400 robots a year each need one mount for the small belt motor in the forearm. The 100 W motor weighs 0.7 kg and lies across the forearm; the belt loads its shaft with 80 N. Taking the motor's axis as origin and x along the belt: the frame is 40 mm square, the pilot 30 mm, and four holes for M3 lie on a 46 mm circle at 45°. The forearm has M3 threads at (±16, ±26), in pads on the motor's side of the mount, so screws go in from the shaft's side. The motor pulley's rim begins 11.1 mm from the motor's face. The cheek leaves 32 mm each way in y. Belt tension needs 1.5 mm of travel each way.

With screws placed evenly round the motor, a plain rectangle is enough: 44 × 61 mm with 4 mm corners. It reaches y = ±30.5, inside the 32 mm of room.

Thickness is bounded by the pulley. A plate of 5 mm with a 0.5 mm washer and a 3 mm screw head makes 8.5, which stays below the level of the rim at 11.1. It also gives the motor's M3 threads more than one and a half diameters.

The centre hole is 30.04 mm for the pilot. The slots are 3.4 mm wide with 3 mm between end centres, along x, and keep 2.8 mm of metal to the nearest edges. They lie outside the 40 mm frame, so the motor can drop between the pads while the plate rests on them.

I mill it from 6061-T6. The pilot hole, threads and slots then come from one clamping, and the motor stays square to its belt.

CAD program (FreeCAD, mm):

```python
"""J5 motor plate."""

import math
import FreeCAD as App
import Part
from FreeCAD import Vector

CLEARANCE = {3: 3.4}


def ring(circle, count, turn=0, centre=(0, 0)):
    angles = [math.radians(turn + k * 360 / count) for k in range(count)]
    return [(centre[0] + circle / 2 * math.cos(a), centre[1] + circle / 2 * math.sin(a)) for a in angles]


def both(points):
    """The points and their mirror images."""
    return [q for p in points for q in (p, (p[0], -p[1]))]


SLIP = 0.04
PILOT, CIRCLE, SCREW = 30, 46, 3  # the motor's flange
TENSION = 1.5  # a motor plate slides so far each way
J5_PLATE = 5
J5_PLATE_POINTS = both([(-16, 26), (16, 26)])  # about the motor's axis
WIDTH, HEIGHT, CORNER = 44, 61, 4


def slot(x, y, length, d, depth):
    """A slot along x, its length taken between the centres of its ends."""
    x0, x1, r = x - length / 2, x + length / 2, d / 2
    wire = Part.Wire([
        Part.LineSegment(Vector(x0, y - r, 0), Vector(x1, y - r, 0)).toShape(),
        Part.Arc(Vector(x1, y - r, 0), Vector(x1 + r, y, 0), Vector(x1, y + r, 0)).toShape(),
        Part.LineSegment(Vector(x1, y + r, 0), Vector(x0, y + r, 0)).toShape(),
        Part.Arc(Vector(x0, y + r, 0), Vector(x0 - r, y, 0), Vector(x0, y - r, 0)).toShape(),
    ])
    return Part.Face(wire).extrude(Vector(0, 0, depth))


plate = Part.makeBox(WIDTH, HEIGHT, J5_PLATE, Vector(-WIDTH / 2, -HEIGHT / 2, 0))
upright = [e for e in plate.Edges if abs(e.CenterOfMass.z - J5_PLATE / 2) < 1e-6]
plate = plate.makeFillet(CORNER, upright)

# The slots, the pilot and the motor's threads
cutters = [slot(x, y, 2 * TENSION, CLEARANCE[SCREW], J5_PLATE) for x, y in J5_PLATE_POINTS]
cutters.append(Part.makeCylinder((PILOT + SLIP) / 2, J5_PLATE))
cutters += [Part.makeCylinder(SCREW / 2, J5_PLATE, Vector(x, y, 0)) for x, y in ring(CIRCLE, 4, 45)]

result = plate.cut(cutters)
Part.show(result)
```
